Seven of these sit along each side of a flooded vehicle's belly, between a sealed cabin and the skin. One shape must serve both sides. Coordinates in mm from the hull axis, y outward, z up.

- Lift: at least 0.18 kg each in sea water, at depths to 30 m.
- Bays between frames: the shortest is 44 long; another, 148.4 long, must take four.
- It is bonded on a square bar whose top lies at z −107.6, from y 22.4 to 35. Under the bar, screw bosses of the skin and a stack of trim weights reach out to y 38.
- The cabin is 201 across, with screw heads 2.2 proud at 45° below the horizontal. It is lowered in from above afterwards.
- The skin's inside, at the tightest station: half width 129 at z 0 and 105 at z −100, keel at z −153. Thick pads on it begin at y 122, and a ledge at z 49.
- Needed: 280 a year.

Four must share 148.4 mm, so each is 37 mm thick, and that also enters the 44 mm bay. The four leave only 0.4 mm over, so the sheet is sanded to 37 mm, +0/−0.5, before it is routed. A prism with square ends can be turned round for the other side, so one routed outline covers all fourteen. The material is closed-cell PVC foam of 80 kg/m³, which is safe at 3 bar.

The inner face is open upwards for the cabin. It stands at y 103 and z −103, joined by a 98 mm radius, which leaves about 2.4 mm over the screw heads. Outside it keeps 1.5 mm from the skin and stops at y 121, short of the pads. The top is at z 47, under the ledge.

A thin foot, 6 to 9 mm thick, lies on the bar for the glue. Beside the bar the foam drops into the bilge, where most of the room is. The pocket runs 8.2 mm past the bar, so that the cutter's corner radius stays clear of it. That also leaves 5 mm beside the bosses and weights.

About 61 cm² × 3.7 cm gives 0.22 l and 0.21 kg of lift.

The model, in build123d:

```python
"""Flank float, drawn lying: x is the brief's y, y is its z, and the thickness runs along z. The origin is on the hull's axis."""

import math
from build123d import *

INCH = 25.4
HULL_ROWS = [(250, 29, -56, 2, -27, 2, 2), (275, 37, -64, 19, -25, 2, 2), (295, 48, -74, 50, -20, 2, 2), (312, 60, -85, 88, -14, 2, 2),
             (330, 73, -98, 117, -8, 2, 2.1), (360, 93, -117, 149, -2, 2, 2.25), (400, 110, -130, 167, 0, 2.05, 2.4), (450, 119, -141, 179, 0, 2, 2.35),
             (520, 127, -151, 190, 0, 2, 2.3), (620, 135, -160, 199, 0, 2, 2.3), (720, 139, -165, 202, 0, 2, 2.3), (820, 140, -165, 200, 0, 2, 2.3),
             (920, 137, -161, 190, 0, 2, 2.3), (1020, 127, -152, 171, 0, 1.95, 2.25), (1100, 113, -143, 153, 0, 1.9, 2.2), (1175, 96, -134, 137, 0, 1.8, 2.15)]
WING_Z = -34
WALL = 3.5
LAND_Z = 49
DISC_Y = 141
RAIL, RAIL_Y = INCH / 2, 28.7
BEAM_HEIGHT = 1.125 * INCH
CASE_NOSE = 45  # from a drive's axis to its mounting face
RAIL_Z = CASE_NOSE - WING_Z + BEAM_HEIGHT  # inner faces of the rails
FLOAT_T, FLOAT_GAP, FLOAT_CORNER, BOND = 48, 1.5, 8.2, 0.05
CUT = Mode.SUBTRACT


def between(rows, x):
    """The row at x, on smooth curves through the rows that never overshoot them."""
    k = max(0, min(len(rows) - 2, sum(r[0] <= x for r in rows) - 1))
    rates = [[(v - u) / (b[0] - a[0]) for u, v in zip(a, b)] for a, b in zip(rows, rows[1:])]
    slopes = [rates[0], *([2 * p * q / (p + q) if p * q > 0 else 0 for p, q in zip(a, b)] for a, b in zip(rates, rates[1:])), rates[-1]]
    h = rows[k + 1][0] - rows[k][0]
    t = (x - rows[k][0]) / h
    return [(1 + 2 * t) * (1 - t) ** 2 * a + t * (1 - t) ** 2 * h * p + t * t * (3 - 2 * t) * b + t * t * (t - 1) * h * q
            for a, b, p, q in zip(rows[k], rows[k + 1], slopes[k], slopes[k + 1])]


def inset(rows, x, wall=0):
    """The row at x of the surface that lies a wall's thickness inside."""
    row, ahead, behind = (between(rows, x + d) for d in (0, -4, 4))
    for i, way in ((1, -1), (2, 1), (3, -1)):
        row[i] += way * wall * math.hypot(1, (behind[i] - ahead[i]) / 8)
    return row


def rib(x, half, keel, back, mid, above, below):
    """One egg-shaped section."""
    points = []
    for k in range(24):
        s, c = math.sin(k * math.pi / 12), -math.cos(k * math.pi / 12)
        reach, n = (back - mid, above) if c > 0 else (mid - keel, below)
        r = (abs(s) ** n + abs(c) ** n) ** (-1 / n)
        points.append(Vector(x, half * r * s, mid + reach * r * c))
    return Wire([Edge.make_spline(points, periodic=True, parameters=list(range(25)))])


def inside(rows, x, wall):
    """The section at x that lies a wall's thickness inside the skin, laid flat."""
    return Plane.YZ.offset(x).to_local_coords(Face(rib(*inset(rows, x, wall))))


def outline(points, plane=Plane.XY, radius=0):
    """A face through the corners, facing the way the plane does."""
    if sum(a[0] * b[1] - a[1] * b[0] for a, b in zip(points, [*points[1:], points[0]])) < 0:
        points = points[::-1]
    face = Face(Wire.make_polygon(points))
    return plane * (face.fillet_2d(radius, face.vertices()) if radius else face)


LOW_FLOATS = {"Flank float": ([597, 660, 773, 821, 858, 895, 932], 37), "Quarter float": ([980], 60), "Stern float": ([1040], FLOAT_T), "Bulkhead float": ([1088], 38)}  # front faces, thickness
CABIN_ROOM = (103, -103, 98)  # its corners clear the caps' screws


def low_float(name, room, floor, corner, inner=RAIL_Y - RAIL / 2):
    """One side's flank and bilge, bonded on its lower rail. The room over it, of that half width, floor and corner, is open upward."""
    starts, thickness = LOW_FLOATS[name]
    with BuildPart() as foam:
        with BuildSketch():
            add(inside(HULL_ROWS, starts[-1] + thickness, WALL + FLOAT_GAP))
            add(outline([(inner, -200), (DISC_Y - 20, -200), (DISC_Y - 20, LAND_Z - 2), (inner, LAND_Z - 2)]), mode=Mode.INTERSECT)
            with Locations((0, floor)):
                RectangleRounded(2 * room, 400, corner, align=(Align.CENTER, Align.MIN), mode=CUT)
            with Locations((0, BOND - RAIL_Z)):
                RectangleRounded(2 * (RAIL_Y + FLOAT_CORNER) + RAIL, 100, FLOAT_CORNER, align=(Align.CENTER, Align.MAX), mode=CUT)
        extrude(amount=thickness)
    return foam.part


result = low_float('Flank float', *CABIN_ROOM)
```
